Upper housing of a lap-top air unit for a rehabilitation glove. Sizes in mm from the unit's centre, z = 0 under its feet, front toward −y.

- Bottom shell: meets at z = 14, outline 143 x 121, with a lip 140.4 x 118.4 that rises 2. Its tapping screws, 2.9 x 9.5, come up at (±40, ±45) from posts ending at z = 30, and stand out 7.3.
- Control panel: 120 x 98, rests at z = 62, inside 114.8 x 92.8. Its screws draw up a circuit board of 116 x 94, whose top is at z = 59.2.
- Hose socket: plate 31 wide, y = −53.8 to −51.8, top at z = 38; above it a tongue 27 x 1.4, 4 high. The plug, 33 x 14.6, enters at z = 31 and is pulled with 20 N, two thirds of it on the tongue.
- Sensor jack in the right wall at y = 3, z = 50: M6 bush 4.5 long, shoulder at x = 60.5, nut 2 thick.
- USB-C plug, up to 12.35 x 6.5, at the back, x = 0, z = 35.2.
- 30,000 a year.

The housing is a ring with walls of about 2.3 mm, injection-moulded in ABS. Its outside leans in from 143 mm at the seam to about 122 mm at the top, so it draws straight off the tool. Only the three connector openings need side cores.

A deck 2.8 mm thick surrounds a top opening of 112 x 90 mm. The panel rests on it and the 116 x 94 mm board lies under it, so the panel's screws clamp all three together. A low rim round the opening centres the panel.

Four posts hang from the deck to z = 30, where the lower shell's screws bite into pilot holes 9 mm deep, which taper from 2.4 mm at the mouth to 2.2 mm. Ribs tie them sideways.

Two more ribs, at x = ±12, hold the socket down, and slots in them grip its tongue against the plug's pull.

The hose window measures 33.6 x 15.2 mm and the charging port 13 x 7 mm. At the jack the wall is 2 mm thick, which leaves 2.5 mm of the bush for the nut, in a recess of 11 mm diameter.

The part in build123d (millimetres):

```python
"""Body."""

import math
from functools import cache
from build123d import *

DRAFT, PIN_DRAFT = 1, 0.6
LARGE_PILOT = 2.3
LARGE_BOSS = 5.8
UNIT_HEIGHT = 67.5
UNIT = Pos(0, -30, 227) * Rot(65, 0, 0) * Pos(0, 0, -UNIT_HEIGHT)
PLUG_WIDE = 33
PLUG_THICK = 14
PLUG_PLATE = 2
FULLNESS, FOOT_FULLNESS, DEPTH_LESS, WALL = 2.9, 2.6, 11, 2.3  # each level is a rounded square, rounder toward the foot
SEAM = 14
LIP = 2
BOARD_TOP = 59.2
BODY_TOP = 62
BOARD = 1.6
BODY_ROWS = [(SEAM, 71.5), (24, 70.5), (34, 68.9), (44, 66.7), (53, 64.2), (BODY_TOP, 60.8)]  # height, half width
TOP_OPENING = 56
BEZEL_INSIDE = 57.4
CASE_SCREWS = [(x, y) for y in (-45, 45) for x in (-40, 40)]
CASE_POST_TOP = 30
CASE_POST_D = 9
CASE_TIE = (6, 1.8, 58)
AIR_Z = 31
SOCKET_FACE = -53.8
SOCKET_WIDE = 31
SOCKET_TOP = 38
SOCKET_RIB_X = 12
SOCKET_RIB = (1.8, 9)
SOCKET_LUG = 2.2
TONGUE_THICK = 1.4
TONGUE_TALL = 4
JACK_Y, JACK_Z, JACK_PAD, JACK_FACE, JACK_RECESS = 3, 50, 60.5, 62.5, 11  # 3.5 mm jack with an M6 x 0.5 bush
POWER_Z = 32
USB_Z, USB_OPENING = POWER_Z + BOARD + 1.6, (13, 7, 1.5)  # room for the largest USB Type-C overmould, 12.35 x 6.5
JACK = UNIT * Pos(JACK_PAD, JACK_Y, JACK_Z) * Rot(0, 90, 0)


def pattern(corners):
    """A flat outline with rounded corners."""
    face = Face(Wire.make_polygon([c[:2] for c in corners]))
    for x, y, radius in (c for c in corners if len(c) == 3):
        face = face.fillet_2d(radius, [face.vertices().sort_by_distance((x, y, 0))[0]])
    return face if face.normal_at().Z > 0 else -face


def squircle(a, b, n):
    """A closed curve between an ellipse (n = 2) and a rectangle."""
    turns = [(-math.cos(k * math.pi / 16), -math.sin(k * math.pi / 16)) for k in range(32)]
    points = [(a * c / r, b * s / r, 0) for c, s in turns for r in [(abs(c) ** n + abs(s) ** n) ** (1 / n)]]
    return Wire([Edge.make_spline(points, periodic=True, parameters=list(range(33)))])


def level(z, half):
    share = min(max((z - SEAM - LIP - 1) / (BOARD_TOP - SEAM - LIP - 2), 0), 1)
    return Pos(0, 0, z) * squircle(half, half - DEPTH_LESS, FOOT_FULLNESS + (FULLNESS - FOOT_FULLNESS) * share)


def skin(rows, wall=0):
    return Solid.make_loft([level(z, half - wall) for z, half in rows])


def slab(half, low, high):
    return Solid.extrude(Face(level(low, half)), (0, 0, high - low))


def post(x, y, root, end, d, draft=DRAFT):
    """A drafted pin from height root to height end, where it is d across."""
    tall = abs(end - root)
    return Solid.make_cone(d / 2 + tall * math.tan(math.radians(draft)), d / 2, tall, Plane((x, y, root), z_dir=(0, 0, end - root)))


def pad(face, root, end, draft=DRAFT):
    """A drafted prism that has the face's outline at height root."""
    prism = Solid.extrude(Pos(0, 0, root) * face, (0, 0, end - root))
    sides = [f for f in prism.faces() if f.bounding_box().size.Z > 0.01]
    return prism.draft(sides, Plane((0, 0, root), z_dir=(0, 0, end - root)), draft)


def oblong(x, y, wide, long, radius=0):
    return pattern([(x + i * wide / 2, y + j * long / 2, radius)[:3 if radius else 2] for i, j in ((-1, -1), (1, -1), (1, 1), (-1, 1))])


def half_section(profile):
    """A sketch through corners (radius, height), to be revolved about Z."""
    return Face(Wire.make_polygon([(r, 0, z) for r, z in profile]))


def turned(profile):
    return Solid.revolve(half_section(profile), 360, Axis.Z)


@cache
def body_ports():
    """What the three side cores take out: hose window, jack seat and charging port."""
    front = Plane((0, SOCKET_FACE + 2, AIR_Z), x_dir=(1, 0, 0), z_dir=(0, -1, 0)).location * pad(oblong(0, 0, PLUG_WIDE + 0.6, PLUG_THICK + 1.2, 5.3), 0, 40, -DRAFT)
    right = UNIT.inverse() * JACK * turned([(0, -0.5), (3.1, -0.5), (3.1, JACK_FACE - JACK_PAD), (JACK_RECESS / 2, JACK_FACE - JACK_PAD), (JACK_RECESS / 2 + 0.7, 40), (0, 40)])
    back = Plane((0, 52, USB_Z), x_dir=(1, 0, 0), z_dir=(0, 1, 0)).location * pad(oblong(0, 0, *USB_OPENING), 0, 40, -DRAFT)
    return front, right, back


room = [(SEAM - 1, BODY_ROWS[0][1] + 0.05), *BODY_ROWS[1:]]
jack_cup = pattern([(JACK_Y + i * (JACK_RECESS / 2 + 1.5 + more), z, *r) for i, more, z, r in ((-1, 0, JACK_Z - 7, [6.8]), (1, 0, JACK_Z - 7, [6.8]), (1, 0.4, BOARD_TOP + 1, []), (-1, 0.4, BOARD_TOP + 1, []))])
with BuildPart() as part:
    add(skin(room, WALL).intersect(Solid.make_box(200, 200, BOARD_TOP, Plane((-100, -100, 0)))))
    for x, y in CASE_SCREWS:
        tie = Pos(x, y) * Rot(0, 0, math.copysign(90 - math.copysign(90 - CASE_TIE[2], x), y)) * pad(oblong(CASE_POST_D / 2, 0, *CASE_TIE[:2]), BOARD_TOP, CASE_POST_TOP + 1, PIN_DRAFT)
        add([post(x, y, BOARD_TOP + 1, CASE_POST_TOP, LARGE_BOSS - 0.4, PIN_DRAFT), tie], mode=Mode.SUBTRACT)
    ribs = [pad(oblong(x, SOCKET_FACE + 1.3, *SOCKET_RIB), BOARD_TOP, SOCKET_TOP - SOCKET_LUG, PIN_DRAFT) for x in (-SOCKET_RIB_X, SOCKET_RIB_X)]
    notch = pad(oblong(0, SOCKET_FACE + PLUG_PLATE + 0.2 - 10, SOCKET_WIDE, 20), SOCKET_TOP - SOCKET_LUG - 1, SOCKET_TOP + 0.15)
    slot = pad(oblong(0, SOCKET_FACE + PLUG_PLATE - TONGUE_THICK / 2 + 0.05, SOCKET_WIDE, TONGUE_THICK + 0.3), SOCKET_TOP, SOCKET_TOP + TONGUE_TALL + 0.3, PIN_DRAFT)
    add([rib.cut(notch, slot) for rib in ribs], mode=Mode.SUBTRACT)  # they hold the socket down, and hold its top against the plug's push and pull
    add(Pos(JACK_PAD, 0, JACK_Z + 4) * Rot(0, -PIN_DRAFT, 0) * Pos(0, 0, -JACK_Z - 4) * Solid.extrude(Plane.YZ.location * jack_cup, (12, 0, 0)), mode=Mode.SUBTRACT)
room = part.part
with BuildPart() as part:
    add([skin(BODY_ROWS), slab(BEZEL_INSIDE - 0.15, BODY_TOP - 1, BODY_TOP + 1.2)])
    add([room, slab(TOP_OPENING, BOARD_TOP - 1, UNIT_HEIGHT), slab(BODY_ROWS[0][1] - 1.2, SEAM - 1, SEAM + LIP + 0.2)], mode=Mode.SUBTRACT)
    add([*body_ports(), *(post(x, y, CASE_POST_TOP, CASE_POST_TOP + 9, LARGE_PILOT - 0.1, PIN_DRAFT) for x, y in CASE_SCREWS)], mode=Mode.SUBTRACT)

result = part.part
```
